- Carries the magnets of a 6 kW wheel motor and links its parking brake to a hub reducer's sun gear. It turns at up to 4,050 rpm.
- Positions along the axis, from one datum:
  - resolver rotor, 12 mm bore, −1 to 12 mm
  - brake disc, 22 mm bore with a 6 mm key, 16 to 43 mm
  - ball bearings, 25 mm bore, 47 to 62 and 162 to 177 mm
  - magnet rotor, 38 mm bore, 148 mm outside, 75 to 153 mm, 6.8 kg
  - lip seal for 25 mm, 182 to 189 mm
  - sun gear, 24 mm bore with an 8 mm key, 193 to 225 mm
- Torque: 74 N m at peak from the motor, 80 N m from the brake.
- The inner rings are pressed on. The rotor must not creep in years of starts and stops.
- 400 a year.

Everything threads on from the two ends, so diameters fall from a 44 mm collar at 68 to 75 mm. The rotor is pressed against the collar from the sun gear's side. Shoulders of 31 mm back both bearings.

42CrMo4 takes ground seats and shock. The shaft is turned, its key seats are milled, and the bearing and rotor seats are ground in one holding so that they run true together.

These steps alone would leave the lip seal's track too soft. At 4,050 rpm the lip rubs at 5.3 m/s, which calls for 55 HRC; tempered 42CrMo4 has about 30, and would wear a groove and leak. Before grinding, the track is therefore induction hardened to 55 HRC from 181 to 190 mm, deep enough to leave 0.3 mm of hard skin, and then ground without feed along the axis, so that no spiral pumps oil past the lip. The track is 0.04 mm undersize: the bearing's inner ring slides over it on the way to its seat, and doesn't score it.

The rotor's seat is 0.06 mm oversize and has no key. In a solid rotor that gives about 150 MPa of pressure and some 3 kN m of grip, far beyond 80 N m even if the rotor is lightened. The bearing seats are 0.01 mm oversize.

The brake's 22 mm seat is the thinnest that carries torque. Counting only the 18.5 mm left under the key seat, 80 N m gives 64 MPa of shear.

The model, in FreeCAD:

```python
"""Wheel motor shaft."""

import math

import FreeCAD as App
import Part
from FreeCAD import Vector

EDGE = 0.5  # lead-in chamfer on turned edges
SLIP = 0.04
K5 = 0.01
ROTOR_TIGHT = 0.06  # of the wheel motor's rotor on its ground seat, which carries the torque
CENTRE_DEPTH = 2.5  # of the centre hole in a shaft
# The lip seal's track, from 179 to 191, is induction hardened to 55 HRC from 181 to 190 and ground without axial feed; the bearing's ring slides over it
MOTOR_SHAFT = [(12 - SLIP, -1, 12), (22 - SLIP, 12, 43), (25 + K5, 43, 62), (31, 62, 68), (44, 68, 75), (38 + ROTOR_TIGHT, 75, 154), (31, 154, 162), (25 + K5, 162, 179), (25 - SLIP, 179, 191), (24 - SLIP, 191, 222)]
MOTOR_KEYS = [(6, 22, 28, 7.5), (8, 22, 207, 8)]  # DIN 6885: brake disc, sun gear


def profile(outside, edge=EDGE):
    """Half the section of a turned piece as corners in the XZ plane, up the outside and down the axis, with its outer edges chamfered."""
    corners = [Vector(d / 2, 0, z) for d, *ends in outside for z in ends]
    corners += [Vector(0, 0, outside[-1][2]), Vector(0, 0, outside[0][1])]
    points = []
    for before, here, after in zip([corners[-1], *corners], corners, [*corners[1:], corners[0]]):
        come, go = here - before, after - here
        size = min(edge, 0.6 * come.Length, 0.6 * go.Length)
        if here.x > 0 and come.cross(go).y < 0:
            points += [here - come * (size / come.Length), here + go * (size / go.Length)]
        else:
            points.append(here)
    return points


def half_section(outside, edge=EDGE):
    points = profile(outside, edge)
    return Part.Face(Part.makePolygon(points + [points[0]]))


def key_seat(width, length, middle, floor):
    """The outline of a parallel key on the +x side of a shaft."""
    r = width / 2
    low = middle - length / 2 + r
    high = middle + length / 2 - r
    a, b = Vector(floor, r, low), Vector(floor, r, high)
    c, d = Vector(floor, -r, high), Vector(floor, -r, low)
    return Part.Face(Part.Wire([
        Part.LineSegment(a, b).toShape(),
        Part.Arc(b, Vector(floor, 0, high + r), c).toShape(),
        Part.LineSegment(c, d).toShape(),
        Part.Arc(d, Vector(floor, 0, low - r), a).toShape(),
    ]))


def centre_hole(z):
    """A 60 degree centre hole for the upper end of a shaft."""
    return Part.makeCone(0, CENTRE_DEPTH * math.tan(math.radians(30)), CENTRE_DEPTH, Vector(0, 0, z - CENTRE_DEPTH))


shaft = half_section(MOTOR_SHAFT).revolve(Vector(0, 0, 0), Vector(0, 0, 1), 360)
shaft = shaft.cut(centre_hole(MOTOR_SHAFT[-1][2]))
for key in MOTOR_KEYS:
    shaft = shaft.cut(key_seat(*key).extrude(Vector(6, 0, 0)))

result = shaft
Part.show(result)
```
